A fitter adjusts an artificial leg by turning a 30 mm tube in a slit steel sleeve, then locks it by squeezing the sleeve from outside. This part does the squeezing. The sleeve is 33.96 mm in diameter over a seat 16 mm long, from a shoulder to its free end, and must hold the tube against 50 N·m of twist. When slackened, the part must not slide off: for this the sleeve has a 3.3 mm hole through its 2 mm wall, 7.25 mm from the shoulder and 74° round from the back of the leg. It is worn in rain under clothing; 300 are needed each year.

I use a ring with one slit and a lug at the back, pinched by an M5 screw 21 mm from the axis. At 8 N·m the screw pulls with 8 / (0.2 × 0.005) = 8 kN. Allowing for tension lost to friction round the ring, it presses on the sleeve with about 40 kN in all; at a friction of 0.15 and 15 mm radius that holds 90 N·m. The screw must be of class 10.9, since one of 8.8 takes only about 6 N·m.

The ring is 14.5 mm wide with a bore of 34 mm and an outside of 39.5 mm, so its wall is 2.75 mm. An M2.5 thread at mid-width takes a keeper screw, whose tip stands in the sleeve's hole. At that thread about 31 mm² remains, and 8 kN there is some 250 MPa. That is too close to the yield of 6061, so the ring is milled from 7075. The screw's head sits on a spot face 0.6 mm deep, which sets how far the tip reaches and keeps it off the tube.

The floor of the pinch screw's counterbore is 7 mm from the middle of the slit. At 4.5 mm the head would be almost sunk, but a skin of only 0.1 mm would be left to the ring's bore, and it would tear. At 7 mm, 0.9 mm is left. The head then stands 3 mm out of the lug, and an M5 screw 16 mm long ends flush with the lug's other side.

The part in FreeCAD (millimetres):

```python
"""Lower clamp ring."""

import math
import FreeCAD as App
import Part
from FreeCAD import Vector

UP = Vector(0, 0, 1)
FAR = Vector(0, 1, 0)


def polar(length, angle, z=0):
    return Vector(length * math.cos(math.radians(angle)), length * math.sin(math.radians(angle)), z)


def radial_hole(outer, angle, z, d, depth):
    """A hole toward the axis of a round piece."""
    return Part.makeCylinder(d / 2, depth, polar(outer / 2, angle, z), polar(-1, angle))


SLIT = 1.6
RING_BORE = 34
RING_D = 39.5
RING_WIDTH = 14.5
RING_LUG, RING_SCREW, LUG_HALF, LUG_HOLLOW, PINCH_SEAT = 26, 21, 9, 6, 7  # the seat is far enough out to leave 0.9 between counterbore and bore


def pinch_holes(x, z):
    """Counterbore, clearance and M5 thread across a slit lug."""
    return [Part.makeCylinder(9 / 2, LUG_HALF + 3 - PINCH_SEAT, Vector(x, -LUG_HALF - 3, z), FAR),
            Part.makeCylinder(5.5 / 2, PINCH_SEAT, Vector(x, -PINCH_SEAT, z), FAR),
            Part.makeCylinder(5 / 2, LUG_HALF, Vector(x, 0, z), FAR),
            Part.makeCone(5 / 2, 0, 0.6 * 4.2 / 2, Vector(x, LUG_HALF, z), FAR)]  # drill point, which reaches into the hollow beside the lug


RING_HOLES = pinch_holes(-RING_SCREW, RING_WIDTH / 2)
KEEPER_ANGLE, KEEPER_SCREW = 254, (2.5, 3)
KEEPER_HOLES = [radial_hole(RING_D, KEEPER_ANGLE, RING_WIDTH / 2, 5, 0.6),
                radial_hole(RING_D, KEEPER_ANGLE, RING_WIDTH / 2, *KEEPER_SCREW)]


def lugged_ring(d, lug, hollow=LUG_HOLLOW):
    """A ring's outline with a pinch lug toward -x."""
    x = -math.sqrt((d / 2 + hollow) ** 2 - (LUG_HALF + hollow) ** 2)
    angle = math.degrees(math.atan2(LUG_HALF + hollow, x))

    def hollow_arc(s):
        centre = Vector(x, s * (LUG_HALF + hollow), 0)
        middle = (polar(-1, s * angle) + Vector(0, -s, 0)).normalize()
        return Part.Arc(polar(d / 2, s * angle), centre + middle * hollow, Vector(x, s * LUG_HALF, 0))

    def lug_side(s):
        return Part.LineSegment(Vector(x, s * LUG_HALF, 0), Vector(1 - lug, s * LUG_HALF, 0))

    def lug_round(s):
        return Part.Arc(Vector(1 - lug, s * LUG_HALF, 0),
                        Vector(1 - lug, s * (LUG_HALF - 1), 0) + polar(1, s * 135),
                        Vector(-lug, s * (LUG_HALF - 1), 0))

    outline = [Part.Arc(polar(d / 2, -angle), polar(d / 2, 0), polar(d / 2, angle)),
               hollow_arc(1), lug_side(1), lug_round(1),
               Part.LineSegment(Vector(-lug, LUG_HALF - 1, 0), Vector(-lug, 1 - LUG_HALF, 0)),
               lug_round(-1), lug_side(-1), hollow_arc(-1)]
    return Part.Face(Part.Wire([curve.toShape() for curve in outline]))


def make_clamp_ring():
    ring = lugged_ring(RING_D, RING_LUG).extrude(UP * RING_WIDTH)
    ring = ring.cut(Part.makeCylinder(RING_BORE / 2, RING_WIDTH))
    for hole in RING_HOLES:
        ring = ring.cut(hole)
    return ring.cut(Part.makeBox(RING_LUG, SLIT, RING_WIDTH, Vector(-RING_LUG, -SLIT / 2, 0)))


ring = make_clamp_ring()
for hole in KEEPER_HOLES:
    ring = ring.cut(hole)

result = ring.removeSplitter()
Part.show(result)
```
